Four of these join the tray of a sorting robot to two swinging arms below its deck, which makes 4,000 a year. Each stands on the 6 mm wide top edge of an arm, over a 4.4 mm hole 4.5 mm deep, and holds a flat tray boss 9.2 mm above that edge; a threaded insert, up to 4.6 mm across, stands 2 mm out of the boss, and an M3 screw comes up through the arm into it. The post passes through a deck slot 9.5 mm wide and takes 40 N down and 40 N sideways at the boss if the tray is blocked.

The screw has to run up the middle, so the post is a tube with a 3.2 bore. Its ends locate arm and tray, and the screw only pulls them together. Free-cutting steel is turned from bar and blackened.

- **Body:** 7 across and 9.2 long, with 1.25 free on each side in the slot.
- **Spigot:** 4.35 across and 4 long, it leaves a thin gap for adhesive in the arm's hole. It is the weakest section: 40 x 9.2 / 5.7 mm³ = 65 MPa.
- **Mouth:** 5 across and 2 deep, with a chamfer. It clears the insert's knurl and guides the tray down onto all four posts before any screw is turned.

CAD program (FreeCAD, mm):

```python
"""Tray post."""

import FreeCAD as App
import Part
from FreeCAD import Vector

POST_D = 7
BOSS_Z = 84.2
TRAY_PILOT = 2
GLUE_GAP = 0.1
LEAD_IN = 0.3  # the chamfer of whatever enters a bore
ARM_ZS = (63, 75)
POST_BORE, POST_SEAT_D, POST_SEAT = 3.2, 4.4, 4  # the seat takes a post's spigot in the arm
POST_MOUTH_D = 5  # it clears the knurl of the tray's insert, which is 4.6 across at most


def turned(points):
    """A round body about z, from its section in (radius, z)."""
    section = Part.makePolygon([Vector(r, 0, z) for r, z in [*points, points[0]]])
    body = Part.Face(section).revolve(Vector(0, 0, 0), Vector(0, 0, 1), 360)
    return Part.makeSolid(body.Shells[0])


def shaft(steps, bore=0):
    """The section of a turned piece from its steps (diameter, from z, to z), with lead-ins at both ends."""
    points = [(d / 2, z) for d, z0, z1 in steps for z in (z0, z1)]
    (r0, z0), (r1, z1) = points[0], points[-1]
    return [(bore / 2, z0), (r0 - LEAD_IN, z0), (r0, z0 + LEAD_IN), *points[1:-1], (r1, z1 - LEAD_IN), (r1 - LEAD_IN, z1), (bore / 2, z1)]


POST_L = BOSS_Z - ARM_ZS[1]


def make_tray_post():
    """Its spigot is bonded in the arm; its mouth takes the tray's pilot."""
    mouth = POST_MOUTH_D / 2
    outside = shaft([(POST_SEAT_D - GLUE_GAP / 2, -POST_SEAT, 0), (POST_D, 0, POST_L)], POST_BORE)[:-1]
    return turned([*outside, (mouth + LEAD_IN, POST_L), (mouth, POST_L - LEAD_IN), (mouth, POST_L - TRAY_PILOT), (POST_BORE / 2, POST_L - TRAY_PILOT)])


result = make_tray_post()
Part.show(result)
```
